We need the fixed walls of a free-standing control cabinet, 12 a year: the back and both ends. Doors fill the fourth side.

Measure from the lower front corner of the back. Floor and roof pans, 399 x 1,380 mm, fit inside. The cabinet is 1,875 mm high. A door frame 1,324 mm wide closes the open side, flush with its edges.

In the back, cable windows of 130 x 70 mm are centred 995 mm along, 1,430 up, and 1,300 along, 150 up. M8 screws at 880 and 1,050 mm along, 1,025 up, tie it to a beam whose height shifts as the machine is levelled.

On the front end, a console of about 30 kg hangs from a welded arm and from two M8 screws, 89 and 115 mm out from the back, 1,577 up. Also there: a 25 mm grommet 240 out, 1,450 up, and a 4.8 mm sheet screw 303 out, 846 up. The rear end takes an air filter, 330 x 200 mm, in the middle of its width, 300 up, with screws on 318 x 188 mm.

Back and ends can be three sheets or one. One sheet saves two upright seams 1,875 mm long and keeps the corners dust-tight, so I bend it from 2 mm DC01.

Outside, it measures 1,384 x 403 mm, which leaves the pans their 1,380 mm between the ends. Each end finishes in a 30 mm lip turned inward. The lips stiffen the free edges and leave exactly 1,324 mm for the door frame, which is welded in flush.

The tie holes are upright slots, 9 x 25 mm, so the beam can rise or sink beside the standing cabinet as the bed is levelled. The filter's opening is 290 x 160 mm, 20 mm smaller all round than its frame. Its screws, and the single one at the front, cut their thread in 3.8 mm holes. The console's M8 screws get 9 mm holes. A 2 mm wall alone is soft there, so it counts on reinforcing plates inside.

CAD program (FreeCAD, mm):

```python
"""Cabinet shell. The back and both ends, in one sheet.

The origin is the middle of the back's outer face: x runs to the rear end, y up, and z out toward the doors.
The brief's corner lies at x = -692, y = -937.5; on the machine, where the constants are measured, it is at CAB_X, CAB_Y, CAB_Z.
"""

import FreeCAD as App
import Part
from FreeCAD import Vector

RIGHT = Vector(1, 0, 0)
LEFT = Vector(-1, 0, 0)
UP = Vector(0, 0, 1)


def grid(xs, ys):
    return [(x, y) for x in xs for y in ys]


def pair(half, middle=0):
    return (middle - half, middle + half)


CLEARANCE = {3: 3.4, 4: 4.5, 5: 5.5, 6: 6.6, 8: 9, 10: 11, 20: 23}
PILOT = 3.8
GROMMET = 25
ENTRY = (130, 70, 20)  # cable windows
SHEET = 2
THICK = 20
FLANGE = 25
TERMINAL_BOX_AT = (1752, 1165)
CAB_X, CAB_Y, CAB_Z, CAB_W, CAB_D, CAB_H = 2155, 170, 50, 403, 1384, 1875
CAB_MID = CAB_Y + CAB_D / 2
CAB_MID_Z = CAB_Z + CAB_H / 2
CAB_LIP = 30
FILTER_Z = 350
TIES = grid((1050, 1220), (1075,))
FAN = (330, 200, 14)
CAB_SCREW = (2458, 896)
PANEL_WINDOW = (TERMINAL_BOX_AT[1], 1480)
LOW_WINDOW = (1470, 200)
CONSOLE = (600, 550, 140)
CONSOLE_Z = 1327
CONSOLE_BOTTOM, CONSOLE_TOP = pair(CONSOLE[1] / 2, CONSOLE_Z)
PIVOT = (2092, 50)
PIVOT_BUSH = (10, 16, 15)
UPPER_ARM_Z = CONSOLE_TOP + PIVOT_BUSH[2] + 0.3
UPPER_BOLTS = pair(13, 165)
ARCH_END = (2395, 1500)


def block(x, y, z, r, middle, way):
    """A box about its middle, with the edges that run that way rounded."""
    box = Part.makeBox(x, y, z, middle - Vector(x / 2, y / 2, z / 2))
    edges = [e for e in box.Edges if abs(e.tangentAt(e.FirstParameter).dot(way)) > 0.99]
    return box.makeFillet(r, edges)


def drill(d, depth, points, way):
    """Holes into the face that looks that way."""
    return [Part.makeCylinder(d / 2, depth, Vector(*p), way * -1) for p in points]


def shifted(spots, dx, dy):
    return [(x + dx, y + dy) for x, y in spots]


def window(w, h, r, spots, depth=FLANGE):
    return [block(w, h, 2 * depth, r, Vector(x, y, 0), UP) for x, y in spots]


def corners(size):
    """The four fixing holes of a panel."""
    return grid(pair(size[0] / 2 - 6), pair(size[1] / 2 - 6))


# Bent sheet: the inside radius is its thickness
middle = Vector(0, 0, CAB_W / 2)
along = Vector(0, 1, 0)
outside = block(CAB_D, CAB_H, CAB_W, 2 * SHEET, middle, along)
inside = block(CAB_D - 2 * SHEET, CAB_H + 20, CAB_W - 2 * SHEET, SHEET, middle, along)
mouth_w = CAB_D - 2 * CAB_LIP
mouth = Part.makeBox(mouth_w, CAB_H + 20, CAB_W, Vector(-mouth_w / 2, -CAB_H / 2 - 10, CAB_W / 2))
shell = outside.cut(inside).cut(mouth)

cuts = window(*ENTRY, shifted([PANEL_WINDOW, LOW_WINDOW], -CAB_MID, -CAB_MID_Z))
front = [(GROMMET, *ARCH_END), (PILOT, *CAB_SCREW), *((CLEARANCE[8], PIVOT[0] + x, UPPER_ARM_Z + THICK / 2) for x in UPPER_BOLTS)]
for d, x, z in front:
    cuts += drill(d, SHEET, [(-CAB_D / 2, z - CAB_MID_Z, x - CAB_X)], LEFT)
cuts += window(CLEARANCE[8], 25, 4, shifted(TIES, -CAB_MID, -CAB_MID_Z))  # slots, as the bed is levelled
cuts.append(block(2 * SHEET, FAN[1] - 40, FAN[0] - 40, 5, Vector(CAB_D / 2, FILTER_Z - CAB_MID_Z, CAB_W / 2), RIGHT))
cuts += drill(PILOT, SHEET, [(CAB_D / 2, FILTER_Z - CAB_MID_Z + z, CAB_W / 2 + x) for x, z in corners(FAN)], RIGHT)
for c in cuts:
    shell = shell.cut(c)

result = shell.removeSplitter()
Part.show(result)
```
